A scrub deck rises and falls on two equal links, one 58 mm above the other; this is that link. It joins a fixed bracket, 94 mm wide inside, to a moving carrier 80 mm wide. The pivots are 150 mm apart, with 10 mm pins in flanged bushes of 12 mm outside diameter and 1 mm flange. The carrier's body begins 55 mm before its pivot. At mid-length the upper link also takes an actuator's eye, 20 mm across, with a peak force of 1,000 N. The link swings from 8° up to 12° down. The bracket's floor lies 20 mm below the lower fixed pivot and ends 14.7 mm from it toward the carrier. Water and detergent splash here. Yearly need: 4,000.

Left and right arms must stay parallel, so both are cut from one 4 mm S235 sheet and joined by a bent web. The bush seats are reamed after bending, which brings them into line.

Over the arms it measures 91 mm, and 83 mm inside. With 1 mm flanges outside at the bracket and inside at the carrier, 0.5 mm of play remains at each side.

The web runs from 22 to 56 mm along the link and hangs 23 mm below the pivots. It starts there because at full droop it passes the end of the bracket's floor by only about 3 mm. It stops short of the actuator's eye.

All three seats are cut in both links, so one piece serves both levels. At the middle seat each 24 mm high arm carries 18.8 N m, which gives 56 MPa. Zinc plating protects it.

CAD program (CadQuery, mm):

```python
"""Deck link. Both links of one level, bent from one sheet with a web between them."""

import cadquery as cq

CHASSIS_T = 4
LINK_L = 150
LINK_Y = 45.5
LINK_W = 24
BUSH_D = 12
LINK_WEB = -23

r, web = LINK_W / 2, (22, 56)

side = (
    cq.Workplane("XZ")
    .polyline([(-r, r), (-r, -r), (web[0], -r), (web[0], -30), (web[1], -30), (web[1], -r), (LINK_L + r, -r), (LINK_L + r, r)])
    .close()
    .extrude(50, both=True)
    .edges("|Y and (<X or >X)")
    .fillet(r - 0.5)
    .edges(cq.selectors.BoxSelector((web[0] - 1, -1, -r - 1), (web[1] + 1, 1, -r + 1)))
    .fillet(2)
)

# The sheet is bent at an inner radius of one thickness
inside = (
    cq.Workplane("XY", origin=(-r, 0, LINK_WEB + CHASSIS_T))
    .box(LINK_L + LINK_W, 2 * (LINK_Y - CHASSIS_T), r - LINK_WEB, centered=(False, True, False))
    .edges("|X and <Z")
    .fillet(CHASSIS_T)
)
bushes = (
    cq.Workplane("XZ")
    .pushPoints([(u, 0) for u in (0, LINK_L / 2, LINK_L)])
    .circle(BUSH_D / 2)
    .extrude(100, both=True)
)
link = (
    cq.Workplane("XY", origin=(-r, 0, LINK_WEB))
    .box(LINK_L + LINK_W, 2 * LINK_Y, r - LINK_WEB, centered=(False, True, False))
    .edges("|X and <Z")
    .fillet(2 * CHASSIS_T)
    .cut(inside)
    .intersect(side)
    .cut(bushes)
)

result = link
```
